- This is the fixed upper ring of a caster's swivel. The fork's crown turns under it on balls.
- Heights are from the plane of the ball centres.
- 21 steel balls of 4 mm, without a cage, on a circle of 27.5 mm diameter. The row needs 0.15 mm of free height.
- Stem: an 11.1 mm seat passes through the middle. Its hexagon, 19 mm over the corners, presses down from 2.96 mm above the datum. A bead swaged on the stem, 12.4 mm across, locks the cap from below.
- A spanner swings round the hexagon, 4.46 mm above the datum.
- The crown below has its own groove. Outside the groove it falls in a curve from 1.7 mm below the datum at 14.9 mm radius to 6.1 mm below at 18.25 mm. On the axle's side it blends instead into a flat tail, 4 mm below the datum, that runs on past the cap. Inside the groove the crown rises to 0.65 mm below the datum, at 10.5 mm radius.
- Load: at least 430 N, mostly on one side; up to 290 N on one ball.
- Rain and grit; no upkeep.
- The factory can't grind tracks.
- 300,000 a year.

A ball load of 290 N needs a hard track, and the track can't be ground. I press the cap from 2 mm 16MnCr5 strip in one stroke, pierce it, case-harden it, plate it with zinc and bake it straight afterwards at about 190 °C, because the hard case takes up hydrogen in the plating bath and could crack later.

The groove has a radius of 2.075 mm, slightly over the ball's, which gives 0.075 mm of free height; the crown's groove gives the other half. It runs 35 degrees up the inner side and 60 degrees up the outer, so the balls are also held sideways.

Inside the groove the sheet dips into a flat middle, 1.1 mm below the crest. The hexagon sits in this dish, and the crest, 4.1 mm above the ball centres, stays under the spanner. The hole is 11.2 mm.

Outside, the rim slopes down to 36 mm diameter and leaves 1.9 mm to the crown. The 4 mm balls can't escape, and water drips off outside the track. The rim is the blank's own edge and needs no trimming.

The part in CadQuery (millimetres):

```python
"""Race cap."""

import math
import cadquery as cq

BALL_D = 4
SWIVEL_PLAY = 0.3  # axial, half in this row and half in a second row under the crown; the tracks are pressed, hardened and greased, and run unground
TRACK_R = BALL_D / 2 + SWIVEL_PLAY / 4
UPPER_R = 13.75
SHEET_T, CAP_D, FLARE = 2, 36, 60  # cap and fork are of one gauge
CAP_HOLE = 11.2
FLANK = 35  # the tracks run on so many degrees inside their balls, into a dished middle
ROW_GAP = 2 * TRACK_R + SHEET_T  # from the ring of balls to the centre of the bend into the dished middle
DISH = ROW_GAP * (1 - math.cos(math.radians(FLANK)))
RACE_SEAT = TRACK_R - DISH  # from the plane of the ball centres up to the underside of the dished middle
ring_r = UPPER_R
outside_d = CAP_D
hole_d = CAP_HOLE


def polar(center, radius, angle):
    a = math.radians(angle)
    return (center[0] + radius * math.cos(a), center[1] + radius * math.sin(a))


ring = (ring_r, 0)
back_r = TRACK_R + SHEET_T
start, end = 90 - FLARE, 90 + FLANK
middle = (start + end) / 2
bend = polar(ring, ROW_GAP, end)  # centre of the bend from the track into the dished middle
bend_middle = 270 + FLANK / 2

track_start = polar(ring, TRACK_R, start)
back_start = polar(ring, back_r, start)
rim_x = outside_d / 2 - back_start[0]
rim_z = -rim_x * math.tan(math.radians(FLARE))

result = (
    cq.Workplane("XZ")
    .moveTo(hole_d / 2, RACE_SEAT)
    .lineTo(bend[0], RACE_SEAT)
    .threePointArc(polar(bend, back_r, bend_middle), polar(ring, TRACK_R, end))
    .threePointArc(polar(ring, TRACK_R, middle), track_start)
    .lineTo(track_start[0] + rim_x, track_start[1] + rim_z)
    .lineTo(back_start[0] + rim_x, back_start[1] + rim_z)
    .lineTo(*back_start)
    .threePointArc(polar(ring, back_r, middle), polar(ring, back_r, end))
    .threePointArc(polar(bend, TRACK_R, bend_middle), (bend[0], RACE_SEAT + SHEET_T))
    .lineTo(hole_d / 2, RACE_SEAT + SHEET_T)
    .close()
    .revolve(360, (0, 0, 0), (0, 1, 0))
)
```
